- A target for the inductive switches that tell a robot carriage its home position and the ends of its travel.
- Switch: M12, range 4 mm on steel. Its face travels 7.5 mm above a steel beam.
- The beam itself must not trigger it.
- At the ends, the carriage can run 42 mm past the switching point before its buffers are fully squeezed. The signal must hold all that way.
- Fixing: two M4 threads in the beam's 6 mm wall, 44 apart.
- Nothing may stand above the target's face.
- Three on each robot, so 900 a year; dust and oil mist.

The switch reads steel up to 4 mm away and passes 7.5 mm above the beam. A bar 6 mm thick brings the gap down to 1.5 mm, a sure signal, while the bare beam stays well out of range.

The material is mild steel, zinc plated. Aluminium would shorten the switch's range.

The bar is 12 mm wide, as wide as the switch's face. It is 60 mm long, so after an overrun of 42 mm the switch is still above it and the stop signal doesn't drop out.

Two countersunk M4 screws sit flush, so no head can touch the switch. Their 9 mm countersinks leave 1.5 mm of metal at each side. M4 x 12 screws put 6 mm of thread in the beam's wall.

The blank is laser-cut, then drilled and countersunk. One pattern serves for home and both limits.

The model, in CadQuery:

```python
"""Flag."""

import cadquery as cq

CLEARANCE = {3: 3.4, 4: 4.5, 5: 5.5, 6: 6.6, 8: 9, 10: 11, 12: 13.5, 16: 17.5}
FLAG_L = 60
FLAG_SEATS = (-22, 22)

result = (
    cq.Workplane("XY")
    .box(FLAG_L, 12, 6, centered=(True, True, False))
    .faces(">Z")
    .workplane(origin=(0, 0, 6))
    .pushPoints([(x, 0) for x in FLAG_SEATS])
    .cskHole(CLEARANCE[4], 2.24 * 4, 90)
)
```
